This plate presses a server's heat pipe cooler on the processor. Sizes are from the socket's centre, x along the air.

- Four sprung screws at (±37.5, ±37.5) mm, in 6 mm holes, push down with 55.5 N each.
- Below it lies a heat-spreading plate, 34 x 50 mm (50 across the air) with 5 mm corners, which this part must locate and press on. Under that is the processor's lid, 32 x 32 mm.
- Four heat pipes lie in the spreading plate, their tops just below its upper face. They begin to rise at x = ±19.6 mm or farther out. Their upright legs, 6 mm thick, stand at (±36.5, ±13) and (±42.5, ±25). This part is lowered over them.
- It is soldered to pipes and spreading plate at up to 180 °C.
- A fan bracket takes four M3 screws at (±14, ±42).
- The whole cooler may weigh 450 g, so keep this part light.
- 20,000 a year.

The springs bend the plate over the lid. With even pressure, the moment at the middle is 111 N x (37.5 - 8) = 3,275 N mm. Aluminium 5052-H32, 4 mm thick, keeps 3 mm over the pocket: on a 33 mm waist that gives 66 MPa, against a yield of 193. Copper would weigh over three times as much.

The 33 mm waist ends before the pipes rise. On each side of it a cut-out opens from 45 to 61 mm, because the outer legs measure 56 mm across and have to pass as the plate comes down.

A pocket 1 mm deep, with 0.1 mm of play, locates the spreading plate by its ends and corners; along the waist it is open. Its corners are round, for the cutter.

The blank is pierced and cut out in a press. Pocket and M3 threads follow in one set-up, the threads right through. After tumbling it is nickel plated, as solder doesn't wet bare aluminium.

The part in OpenSCAD (millimetres):

```openscad
// Base plate.

$fn = 96;

SOCKET_PITCH = 75;
MOUNT_D = 6;
BASE_L = 90;
BASE_W = 94;
BASE_T = 4;
BASE_R = 3;
WAIST = 33; // between the two cut-outs in which the pipes rise
// a cut-out widens from its throat to its mouth
THROAT = 45;
MOUTH = 61;
FLARE_END = 33;
FLARE_R = 5;
FAN_THREAD = 3; // M3 for the fan bracket
FAN_PITCH = [28, 84];
// locates the contact plate
POCKET_DEPTH = 1;
POCKET_PLAY = 0.1;
CONTACT_L = 34;
CONTACT_W = 50;
CONTACT_R = 5;
MOUNT_HOLES = [for (i = [-1, 1], j = [-1, 1]) [i * SOCKET_PITCH / 2, j * SOCKET_PITCH / 2]];
FAN_HOLES = [for (i = [-1, 1], j = [-1, 1]) [i * FAN_PITCH[0] / 2, j * FAN_PITCH[1] / 2]];
eps = 0.01;

// runs past the end of the plate, so that only its flare corners round the plate
module cutout() {
    end = BASE_L / 2 + 2 * FLARE_R;
    offset(r = FLARE_R) offset(delta = -FLARE_R)
        polygon([
            [WAIST / 2, -THROAT / 2],
            [FLARE_END, -MOUTH / 2],
            [end, -MOUTH / 2],
            [end, MOUTH / 2],
            [FLARE_END, MOUTH / 2],
            [WAIST / 2, THROAT / 2]
        ]);
}

module base_outline() {
    offset(r = BASE_R) offset(delta = -BASE_R)
        difference() {
            square([BASE_L, BASE_W], center = true);
            for (a = [0, 180]) rotate(a) cutout();
        }
}

module pocket() {
    r = CONTACT_R + POCKET_PLAY;
    translate([0, 0, -eps])
        linear_extrude(POCKET_DEPTH + eps)
            offset(r = r) offset(delta = -r)
                square([CONTACT_L + 2 * POCKET_PLAY, CONTACT_W + 2 * POCKET_PLAY], center = true);
}

module base() {
    difference() {
        linear_extrude(BASE_T)
            difference() {
                base_outline();
                for (p = MOUNT_HOLES) translate(p) circle(d = MOUNT_D);
                for (p = FAN_HOLES) translate(p) circle(d = FAN_THREAD);
            }
        pocket();
    }
}

base();
```
